The trip shaft of a circuit breaker turns in two needle bearings, one in each cheek of the mechanism. The bearings are longer than the cheeks are thick, so the outer part of each needs a support of its own.

- Cheek: mild steel, 5 mm thick.
- Bearing: drawn cup, 12 x 16 x 10 mm, in a seat of 15.98 mm. Its inner end is flush with the cheek's inner face. Support the cup over its whole length.
- Load: a latch midway between the cheeks presses the shaft with 3.3 kN, and with 7 kN at the first peak of a fault. Each bearing takes half.
- Room: on one side the cheek ends 13 mm from the shaft's axis, and a bar that turns with the shaft passes 14.5 mm from the axis.
- Dry, indoors.
- 1200 a year.

A drawn cup is thin and takes its shape from its seat. The cheek holds only 5 of its 10 mm, so this ring carries on the seat for the other 5 and ends flush with the bearing.

It is turned from mild steel S235, which welds readily to the cheek, and is blackened. The bore is 15.98 mm, the same as the hole in the cheek, so that the cup is gripped equally along its length. The model shows it as finished. Welding would pull a finished seat out of round and out of line, and the thin cup would follow it and could bind the shaft. So ring and cheek are first bored to 15 mm, welded round the outside except where the bar passes, and then bored to 15.98 mm together in one pass. At a fault's peak the seat carries about 3500 / (16 x 10) = 22 MPa, which mild steel takes easily.

The outside is 24 mm, which leaves a wall of 4 mm. It also leaves 1 mm of cheek beyond the ring at the nearest edge, and 2.5 mm to the bar that turns with the shaft.

The model, in OpenSCAD:

```openscad
// Trip boss.

$fn = 96;

TRIP_D = 12;
NEEDLE_WALL = 2;
NEEDLE_L = 10;
CUP_FIT = 0.02;
TRIP_SEAT_D = TRIP_D + 2 * NEEDLE_WALL - CUP_FIT;
CHEEK_T = 5;
outer = 24;
inner = TRIP_SEAT_D;
length = NEEDLE_L - CHEEK_T;

linear_extrude(length)
    difference() {
        circle(d = outer);
        circle(d = inner);
    }
```
